The stem carries a soft sealing insert down onto a gas valve's seat and returns by spring. Heights are for the open valve, from the bonnet's sealing face, z = 0.

Dry end: a guide bore of 3.5 mm from z = 0.8 to 4; the face at z = 0.8 is the upward stop. A return spring stands on z = 4 and presses up with 8 N under a DIN 6799 clip, size 2.3, 0.6 mm thick, underside at z = 9. A solenoid's rod touches the stem at z = 10.6 and pushes it down 0.15 mm, with 60 N at the end.

Gas end: a bellows, 8 mm outside and 5.3 mm bore, spans z = 0.8 to −9.2 and is welded to the stem at its lower end. The insert has a 6.06 x 2 mm body and a cone with a 4.8 mm root; the shoulder between them lies at z = −12.2. It must be held without glue. The chamber is 12 mm across with its floor at z = −13.

CHF3, 4 bar absolute. 4,000 a year.

One turned piece of 316L runs from the dry side to the gas, so the bellows weld is its only joint to seal.

The upper part is 3.45 mm across for 0.05 mm of play in the guide. At z = 0.8 it steps to a 4.8 mm shank; that shoulder meets the stop and limits the opening. The shank clears the bellows by 0.25 mm all round. Below z = −9.2 an 8 mm head matches the bellows' outside and gives it an edge to be welded to.

The head is 3 mm high. Its 6.00 x 2 mm pocket takes the insert as a press fit and leaves a 1 mm web. A thin collar, 6.8 mm across, is staked in to a 5.1 mm bore over the insert's shoulder, and stands 0.3 mm high afterwards.

The clip's groove is 2.3 mm across and 0.65 wide. At 60 N that neck, the thinnest section, sees 14 MPa. The stem is electropolished before the insert goes in.

The part in build123d (millimetres):

```python
"""Stem. The stem, its collar staked over the soft seat's shoulder."""

from build123d import *

UP = (Align.CENTER, Align.CENTER, Align.MIN)
DOWN = (Align.CENTER, Align.CENTER, Align.MAX)
CHAMBER_H = 13
CONE_D = 3.5
STROKE = 0.15
BELLOWS_D = 8
BELLOWS_L = 10
BELLOWS_TOP = 0.8
STEM_D, STEM_TOP, GUIDE_D, GUIDE_TOP, GUIDE_PLAY = 4.8, 10.6, 3.5, 4, 0.05
RETURN_L = 5
CLIP_BORE = 2.3
CLIP_T = 0.6
CLIP_PLAY = 0.05
SOFT_D = 6
SOFT_H = 2
SOFT_ROOT_D = 4.8
COLLAR_D = 6.8
STAKED_D = 5.1
STAKED_H = 0.3
SOFT_Z = STROKE - CHAMBER_H + (SOFT_ROOT_D - CONE_D) / 2
BELLOWS_Z = BELLOWS_TOP - BELLOWS_L
CLIP_Z = GUIDE_TOP + RETURN_L


def recess(d, depth, align=DOWN):
    Cylinder(d / 2, depth, align=align, mode=Mode.SUBTRACT)


lip_d = STAKED_D
lip_h = STAKED_H

with BuildPart() as stem:
    Cylinder((GUIDE_D - GUIDE_PLAY) / 2, STEM_TOP, align=UP)
    with Locations((0, 0, BELLOWS_Z)):
        Cylinder(STEM_D / 2, BELLOWS_L, align=UP)
        Cylinder(BELLOWS_D / 2, BELLOWS_Z - SOFT_Z, align=DOWN)
    with Locations((0, 0, SOFT_Z)):
        Cylinder(COLLAR_D / 2, lip_h, align=DOWN)
        recess(lip_d, lip_h)
        recess(SOFT_D, SOFT_H, UP)
    with BuildSketch(Plane.XY.offset(CLIP_Z - CLIP_PLAY)):
        Circle(GUIDE_D / 2)
        Circle(CLIP_BORE / 2, mode=Mode.SUBTRACT)
    extrude(amount=CLIP_T + CLIP_PLAY, mode=Mode.SUBTRACT)

result = stem.part
```
